Yearly need: 100. This is the upright of a robot's camera post; it joins a hinged foot to the camera's rotating neck.

Heights count from the upright's lower end.

- Foot: a round spigot of 27.8 mm, 28 mm tall, with a 5 mm cross hole at 16 mm.
- Neck: a round of 27.8 mm whose lower end stands at 105 mm. It must be held over at least 40 mm and released by hand to set its direction. Screws in the neck at 171 mm must stay clear.
- A clamp collar of 32 mm bore, 20 mm high, squeezes the upper end onto the neck.
- A second clamp, bored 32.1 mm, grips at 89 to 99 mm and carries an antenna.
- A 4 mm cable enters at 60 mm, square to the post and in line with the cross hole, through a grommet for a 9 mm hole.
- The head weighs about 1.5 kg, centred 300 mm up, with jolts of 3 g.

Both spigots and both clamps fit a standard tube of 32 × 28 mm, so I saw it from 6061-T6 stock and machine only the openings.

At 154 mm long, it holds the neck over 49 mm and ends 17 mm below the neck's screws. A closed tube would hardly yield to the collar, so one side is slit 3.2 mm wide and 34 mm deep. The slit runs 14 mm past the collar, which lets the wall close on the neck, and ends in a full radius. It stops at 120 mm, clear of the antenna's clamp.

A 5.5 mm hole right through at 16 mm takes the screw that pins the foot. The cable's 9 mm hole at 60 mm goes through one wall only.

The head pushes with 44 N at 3 g. At the foot's screw this makes 12.5 Nm, and on a section modulus of 1,330 mm³ about 9 MPa, so the 2 mm wall has ample strength even beside the holes.

CAD program (build123d, mm):

```python
"""Post tube."""

from math import acos, sin, tan
from build123d import *

POST_D = 32
POST_BORE = 28
POST_L = 154
POST_PIN = 16
CLEAR = {2: 2.4, 2.5: 2.9, 3: 3.4, 4: 4.5, 5: 5.5, 6: 6.6, 8: 9}
SIDES = {"+Z": Rot(0, 0, 0), "-Z": Rot(180, 0, 0), "+X": Rot(0, 90, 0), "-X": Rot(0, -90, 0), "+Y": Rot(-90, 0, 0), "-Y": Rot(90, 0, 0)}


def on(side, at, points=((0, 0),)):
    """Places on the face that looks to that side; a point gives the two other coordinates."""
    k = "XYZ".index(side[1])
    return [Pos(*p[:k], at, *p[k:]) * SIDES[side] for p in points]


def outline(points):
    """A face inside the corners (x, y) or (x, y, radius)."""
    corners = []
    for before, here, after in zip(points[-1:] + points[:-1], points, points[1:] + points[:1]):
        p, r = Vector(*here[:2]), here[2] if len(here) > 2 else 0
        u, v = (Vector(*before[:2]) - p).normalized(), (Vector(*after[:2]) - p).normalized()
        half = acos(max(-1, u.dot(v))) / 2
        corners.append((p + u * (r / tan(half)), p + (u + v).normalized() * (r / sin(half) - r), p + v * (r / tan(half))) if r else (p,))
    edges = []
    for corner, following in zip(corners, corners[1:] + corners[:1]):
        if len(corner) > 1:
            edges.append(Edge.make_three_point_arc(*corner))
        if (following[0] - corner[-1]).length > 1e-6:
            edges.append(Edge.make_line(corner[-1], following[0]))
    face = Face(Wire(edges))
    return face if face.normal_at().Z > 0 else -face


def box(x0, x1, y0, y1, r=0.0):
    return outline([(x0, y0, r), (x1, y0, r), (x1, y1, r), (x0, y1, r)])


def pad(face, start, end, along="Z", mode=Mode.ADD):
    """Extrudes a sketch between two coordinates of an axis; the sketch's axes are the two others."""
    plane = {"Z": Plane.XY.offset(start), "Y": Plane.XZ.offset(-start), "X": Plane.YZ.offset(start)}[along]
    way = Vector(*[(axis == along) * (end - start) for axis in "XYZ"])
    extrude(plane * face, amount=way.length, dir=way.normalized(), mode=mode)


def pocket(face, start, end, along="Z"):
    pad(face, start, end, along, Mode.SUBTRACT)


def spin(profile, mode=Mode.ADD):
    """Revolves the corners (radius, z) about Z."""
    revolve(Plane.XZ * outline(profile), Axis.Z, mode=mode)


def shaft(start, *lengths, bore=0.0, lead=0.5, mode=Mode.ADD):
    """A stepped round from z = start through (diameter, z at its end), with lead-in chamfers at both ends."""
    profile, z = [], start
    for d, end in lengths:
        profile, z = profile + [(d / 2, z), (d / 2, end)], end
    (first, _), (last, _), r = profile[0], profile[-1], bore / 2
    if lead:
        profile = [(first - lead, start), (first, start + lead), *profile[1:-1], (last, z - lead), (last - lead, z)]
    inside = [(r + lead, z), (r, z - lead), (r, start + lead), (r + lead, start)] if bore and lead else [(r, z), (r, start)]
    spin(profile + inside, mode)


def sink(places, profile):
    tool = Solid.revolve(Plane.XZ * outline([(0, 0), *profile]), 360, Axis.Z)
    add([tool.moved(place) for place in places], mode=Mode.SUBTRACT)


def holes(places, d, depth):
    sink(places, [(d / 2, 0), (d / 2, -depth), (0, -depth)])


POST_PORT, POST_SLIT = 60, box(-1.6, 1.6, POST_L - 34, POST_L + 4, 1.6)

with BuildPart() as tube:
    shaft(0, (POST_D, POST_L), bore=POST_BORE, lead=0)
    pocket(POST_SLIT, 0, POST_D, "X")
    holes(on("-Y", -POST_D / 2, [(0, POST_PIN)]), CLEAR[5], POST_D)
    holes(on("+Y", POST_D / 2, [(0, POST_PORT)]), 9, 6)  # the cable's way in, through one wall

result = tube.part
```
